At the end of a water-carrying boom, the operator clicks on a garden hose. This piece is the link.

- Boom socket, from its rim: a Ø25 sealing bore 5.15 mm deep, with a lead-in cone over the first 1.5 mm; then an M24 × 1.5 thread to 20 mm. The rim is 28 mm outside.
- Seal there: an O-ring 21 × 2.
- Hose side: the plug of a half-inch garden quick coupling, with a Ø15.8 nose, an O-ring 10.5 × 2.7 and a Ø13.5 latch groove. The coupling seals in a Ø15.9 bore and reaches 62 mm from its seat.
- Water: 4.8 L/min, up to 6 bar.
- The hose pulls with 100 N, at worst straight across.
- Sun, dragging, fitting by hand.
- 150 a year.

Both ends are given; what is left is how they join and seal. The M24 thread is 12 mm long. Behind it a Ø21.7 relief holds the O-ring: (25 − 21.7) / 2 = 1.65 mm of room squeezes the 2 mm ring by 17 %. A 2 mm land of Ø24.8 follows and keeps the ring past the socket's 1.5 mm cone.

A Ø32 collar, 18 mm long, seats on the boom's rim and gives the hand a grip.

On the plug, the nose groove is Ø11.4 × 3.15 mm, which squeezes its ring by about 17 % too. The Ø8 bore passes the flow at 1.6 m/s and leaves wall under the grooves. With 100 N across at the coupling's far end, the latch groove sees 100 × 55 / 212 = 26 MPa, well under acetal's yield.

Acetal doesn't corrode in the aluminium socket and slides well in the coupling. The piece is turned from rod of a black, UV-stabilised grade, because natural acetal chalks and turns brittle in the sun.

The model, in OpenSCAD:

```openscad
/*
Hose nipple, turned from black, UV-stabilised acetal rod.

z runs from the threaded end, at 0, toward the hose: the boom's rim lies at z = 17.15, the coupling's seat at z = 35.
*/

$fn = 96;

LEAD_IN = 0.5;
SEAL_NECK = 3.15;
SEAL_NECK_D = 21.7;
SEAL_LAND = 2;  // a land behind the ring keeps it past the cone that leads it into its bore
SEAL_LAND_D = 24.8;
SEAL_SEAT = SEAL_NECK + SEAL_LAND;
BOOM_THREAD = [24, 1.5];
NIPPLE_THREAD_L = 12;
NIPPLE_COLLAR = 35;
NIPPLE_SEAL = 51.5;
NIPPLE_GROOVE = [11.4, 3.15];
NIPPLE_IN = NIPPLE_THREAD_L + SEAL_SEAT;

COLLAR_D = 32;
NOSE_D = 15.8;
BORE_D = 8;
NIPPLE_L = 57;

// The (r, z) corners of the outside, from the threaded end up.
outside = [
    [BOOM_THREAD[0] / 2 - LEAD_IN, 0],
    [BOOM_THREAD[0] / 2, LEAD_IN],
    [BOOM_THREAD[0] / 2, NIPPLE_THREAD_L],
    [SEAL_NECK_D / 2, NIPPLE_THREAD_L],
    [SEAL_NECK_D / 2, NIPPLE_THREAD_L + SEAL_NECK],
    [SEAL_LAND_D / 2, NIPPLE_THREAD_L + SEAL_NECK],
    [SEAL_LAND_D / 2, NIPPLE_IN],
    [COLLAR_D / 2 - LEAD_IN, NIPPLE_IN],
    [COLLAR_D / 2, NIPPLE_IN + LEAD_IN],
    [COLLAR_D / 2, NIPPLE_COLLAR - LEAD_IN],
    [COLLAR_D / 2 - LEAD_IN, NIPPLE_COLLAR],
    // the plug of a 1/2 inch garden quick coupling, Gardena pattern: nose 15.8, O-ring 10.5 x 2.7
    [17 / 2, NIPPLE_COLLAR],
    [17 / 2, 42],
    [13.5 / 2, 42],
    [13.5 / 2, 45.15],
    [17 / 2, 45.15],
    [17 / 2, 47.5],
    [NOSE_D / 2, 47.5],
    [NOSE_D / 2, NIPPLE_SEAL],
    [NIPPLE_GROOVE[0] / 2, NIPPLE_SEAL],
    [NIPPLE_GROOVE[0] / 2, NIPPLE_SEAL + NIPPLE_GROOVE[1]],
    [NOSE_D / 2, NIPPLE_SEAL + NIPPLE_GROOVE[1]],
    [NOSE_D / 2, NIPPLE_L - LEAD_IN],
    [NOSE_D / 2 - LEAD_IN, NIPPLE_L]
];

// The corners of the bore, from the hose's end down.
inside = [
    [BORE_D / 2 + LEAD_IN, NIPPLE_L],
    [BORE_D / 2, NIPPLE_L - LEAD_IN],
    [BORE_D / 2, LEAD_IN],
    [BORE_D / 2 + LEAD_IN, 0]
];

module hose_nipple() {
    rotate_extrude()
        polygon(concat(outside, inside));
}

hose_nipple();
```
